A compression spring returns the spindle of a deburring holder. It needs a seat on the rear end of the spindle's tail. Take that end face as datum. The tail is 7 mm across, with an M4 hole threaded 8 mm deep. The spring lies around the tail, ahead of the datum, with a mean diameter of 8 mm and wire of up to 0.7 mm. It pushes rearward with up to 13 N. An ISO 7380 M4 x 8 screw, its head 7.6 mm across and 2.2 mm high, holds the seat on. Behind the datum there are 4.8 mm to a fixed plug, for seat and screw head together. The seat slides 10 mm in an 11 mm bore and goes in through an M12 x 1 thread. Users remove it to change springs, sometimes with damp hands. Quantity: 1,500 a year.

A flat ring is enough, because the load is only 13 N and acts less than 1 mm outside the tail's edge.

It is 10 mm across. That covers the thickest spring, which measures 8.7 mm, passes through the M12 x 1 thread, and leaves 0.5 mm all round in the bore. The 4.1 mm hole centres it on the screw.

At 1.5 mm thick, ring and screw head take 3.7 mm of the 4.8 mm behind the tail, and 6.5 mm of the screw still reaches into the thread.

The ring is laser cut from stainless sheet, which needs no coating against damp hands, and tumbled to take off the burrs. Both faces are alike, so a user can't put it back the wrong way round.

The part in build123d (millimetres):

```python
"""Seat ring."""

from build123d import *

ring_d, ring_bore, ring_t = 10, 4.1, 1.5  # the same either way round


def band(inner_d, outer_d, start, length):
    """Half section of a ring or of a groove."""
    with BuildSketch(Plane.XZ) as section:
        with Locations((inner_d / 2, start)):
            Rectangle((outer_d - inner_d) / 2, length, align=Align.MIN)
    return section.sketch


with BuildPart() as ring:
    revolve(band(ring_bore, ring_d, 0, ring_t), Axis.Z)

result = ring.part
```
